- Drives the pinion that raises a gantry's ram. 30 a year.
- Datum: z = 0 on the reducer's mounting face, with the shaft pointing to +z.
- Reducer: hollow hub, 28 mm bore with an 8 mm keyway, from z = −138 to 4. It must locate the shaft endways.
- Pinion: 60 mm pitch diameter, 28 mm bore with an 8 mm keyway, from z = 98 to 132.
- Outer ball bearing: 25 mm bore, from z = 215 to 227, in a seat 1 mm deeper than the bearing, so that it does not locate the shaft. A loose sleeve fills the space between pinion and bearing.
- An end washer with an M8 screw closes each end.
- Tooth force: 2,700 N rated, 6,000 N peak, at a 20° pressure angle, reversing.
- The pinion must slide on from the bearing end.

From the collar the diameters fall toward the bearing, so that pinion, sleeve and bearing thread on from that end. This 36 mm collar between z = 4 and 98 does two jobs: the reducer's hub is clamped against one side and the pinion against the other. Each seat stops 0.5 to 1 mm short of the part that it carries, so the end washers clamp the parts and not the shaft.

At peak the tooth load is 6,000 / cos 20° = 6,385 N. Between supports 221 mm apart it bends the shaft by 350 N m at the pinion. With the keyseat cut and 180 N m of torque, that is about 210 N/mm². The step down to 25 mm sees about 195. C45 carries both, and rated load gives less than half.

The shaft is turned from bar, 363.5 mm long, with two milled keyseats: 50 mm long in the reducer and 28 mm under the narrower pinion. Both ends are tapped M8, 18 mm deep.

The model, in FreeCAD:

```python
"""Lift shaft."""

import FreeCAD as App
import Part
from FreeCAD import Vector

PITCH = {4: 0.7, 5: 0.8, 6: 1, 8: 1.25, 10: 1.5, 12: 1.75, 14: 2, 16: 2, 20: 2.5}
BEARINGS = {6001: (12, 17.1, 28, 8), 6004: (20, 27, 42, 12), 6005: (25, 32, 47, 12), 6204: (20, 28.6, 47, 14)}  # bore, inner ring, outside, width
LEAD_IN = 0.5  # chamfer of bores and shaft ends
JOURNAL_GRIP = 0.01  # journals are k6
RV_W = 134
RV_HUB = 142
RV_BORE = 28
RV_OVER = (RV_HUB - RV_W) / 2
KEY_W = 8  # DIN 6885
KEY_SEAT = 4
LONG_KEY = 50
SHORT_KEY = 28
COLLAR_D = 36
CHEEK_T = 15
WALL_W = 200
PINION_W = 30
UP = Vector(0, 0, 1)
DOWN = Vector(0, 0, -1)


def facing(point, way):
    """A place at a point, with its z along a way."""
    return App.Placement(point, App.Rotation(UP, way))


def blind_taps(points, way, m, depth):
    """Blind threads, each with its core hole three pitches deeper."""
    core, floor = (m - PITCH[m]) / 2, depth + 3 * PITCH[m]
    outline = [(0, 0), (m / 2, 0), (m / 2, -depth), (core, -depth), (core, -floor), (0, -floor - 0.6 * core)]
    tool = lathe(outline)
    return [tool.transformed(facing(p, way).toMatrix()) for p in points]


def lathe(points):
    """Revolves corners (radius, z) about z."""
    corners = [Vector(r, 0, z) for r, z in points]
    face = Part.Face(Part.makePolygon(corners + corners[:1]))
    return face.revolve(Vector(0, 0, 0), UP, 360)


def keyseat(d, width, depth, z, length):
    """A DIN 6885 keyseat toward +x in a shaft along z."""
    x, r = d / 2 - depth, width / 2
    low, high = z - length / 2 + r, z + length / 2 - r
    slot = Part.Wire([
        Part.LineSegment(Vector(x, r, low), Vector(x, r, high)).toShape(),
        Part.Arc(Vector(x, r, high), Vector(x, 0, high + r), Vector(x, -r, high)).toShape(),
        Part.LineSegment(Vector(x, -r, high), Vector(x, -r, low)).toShape(),
        Part.Arc(Vector(x, -r, low), Vector(x, 0, low - r), Vector(x, r, low)).toShape(),
    ])
    return Part.Face(slot).extrude(Vector(width, 0, 0))


def shaft_steps(gap, width):
    """Along a drive shaft, from the reducer's face: the wheel's two faces and the bearing's two."""
    middle = CHEEK_T + gap / 2
    return middle - width / 2, middle + width / 2, CHEEK_T + gap, CHEEK_T + gap + BEARINGS[6005][3]


gap = WALL_W
width = PINION_W + 4
key = SHORT_KEY

wheel, past, _, end = shaft_steps(gap, width)
r, collar, journal, start, c = (RV_BORE - 0.02) / 2, COLLAR_D / 2, (BEARINGS[6005][0] + JOURNAL_GRIP) / 2, RV_OVER - RV_HUB + 1, LEAD_IN
part = lathe([(0, start), (r - c, start), (r, start + c), (r, RV_OVER), (collar, RV_OVER), (collar, wheel), (r, wheel), (r, past - 0.5 - c), (r - c, past - 0.5),
              (journal, past - 0.5), (journal, end - 0.5 - c), (journal - c, end - 0.5), (0, end - 0.5)])
part = part.cut(keyseat(RV_BORE, KEY_W, KEY_SEAT, -RV_W / 2, LONG_KEY))
part = part.cut(keyseat(RV_BORE, KEY_W, KEY_SEAT, (wheel + past) / 2 - 1, key))
part = part.cut(blind_taps([Vector(0, 0, start)], DOWN, 8, 18))
part = part.cut(blind_taps([Vector(0, 0, end - 0.5)], UP, 8, 18))

result = part
Part.show(result)
```
